A 2 t winch sits on a shelf in front of a carrier's hull, and a pair of these parts, 25 mm to either side of the winch's middle, carries the shelf and leads the pull into the hull; that makes 80 a year. Heights are above the ground and depths from the front wall's inner face: the wall is 3 mm thick, the shelf is 6 mm thick with its top at 198, reaches 150 forward and runs on through the wall over 80 of its width, and the rope pulls forward with 19.6 kN at 232. Behind the wall stands an 8 mm angle from 158 to 235, whose top flange runs 68 back from a bend of 15 mm inside radius, and below 131 the hull's nose slopes back at 45° to the floor at 61; the front meets brush and mud. For each rib the wall has a slot 8.4 wide from 161.8 to 192.2, and the angle has one as wide from its lower edge up to 192.2.

The rope runs above the shelf, so it stretches the shelf and bends it down. A bracket that stopped at the wall would put that moment into 3 mm of skin. This rib goes through instead, as one 8 mm plate of S355, laser cut.

Outside it is 30 mm high at the wall and tapers to 8 mm near the shelf's front, since the moment has to be carried back to the wall. With the shelf's tangs as its upper flange, one rib sees 9.8 kN x 46 mm x 24 mm / 57,600 mm⁴ = 188 MPa at its lower edge, less 20 MPa of direct pull.

Inside it widens. It fills the angle up to the flange, with a corner cut off to clear the bend, and runs down along the sloping nose almost to the floor. The moment thus spreads over long welds. Tumbling takes off the sharp edges outside.

The part in FreeCAD (millimetres):

```python
"""Nose rib. y runs rearward from the front wall's inner face, and z up from the angle's lower edge, 158 above the ground."""

import math
import FreeCAD as App
import Part
from FreeCAD import Vector

HULL_T = 3
HULL_Z0 = 58
HULL_NOSE = 72
BACKING_Z0, BACKING_Z1, BACKING_DEPTH, BACKING_T, BACKING_R = 158, 235, 68, 8, 15
SHELF_Z = 198
SHELF_T = 6
RIB_T = 8
RIB_H = 30
RIB_REACH = 142

RIB_Z = SHELF_Z - SHELF_T - RIB_H

top, foot = BACKING_Z1 - BACKING_T - BACKING_Z0, HULL_Z0 + HULL_NOSE + HULL_T * math.tan(math.radians(22.5)) - BACKING_Z0
corner, z0, z1, tip = BACKING_R + 1, RIB_Z - BACKING_Z0, RIB_Z + RIB_H - BACKING_Z0, -HULL_T - RIB_REACH
inside = [(0, z0), (0, foot + HULL_T), (HULL_T, foot - HULL_T), (BACKING_DEPTH, foot - BACKING_DEPTH), (BACKING_DEPTH, top), (BACKING_T + corner, top), (BACKING_T, top - corner), (BACKING_T, z1)]
points = [Vector(-RIB_T / 2, y, z) for y, z in inside + [(tip, z1), (tip, z1 - RIB_T), (-RIB_H, z0)]]
rib = Part.Face(Part.makePolygon(points + points[:1])).extrude(Vector(RIB_T, 0, 0))

result = rib
Part.show(result)
```
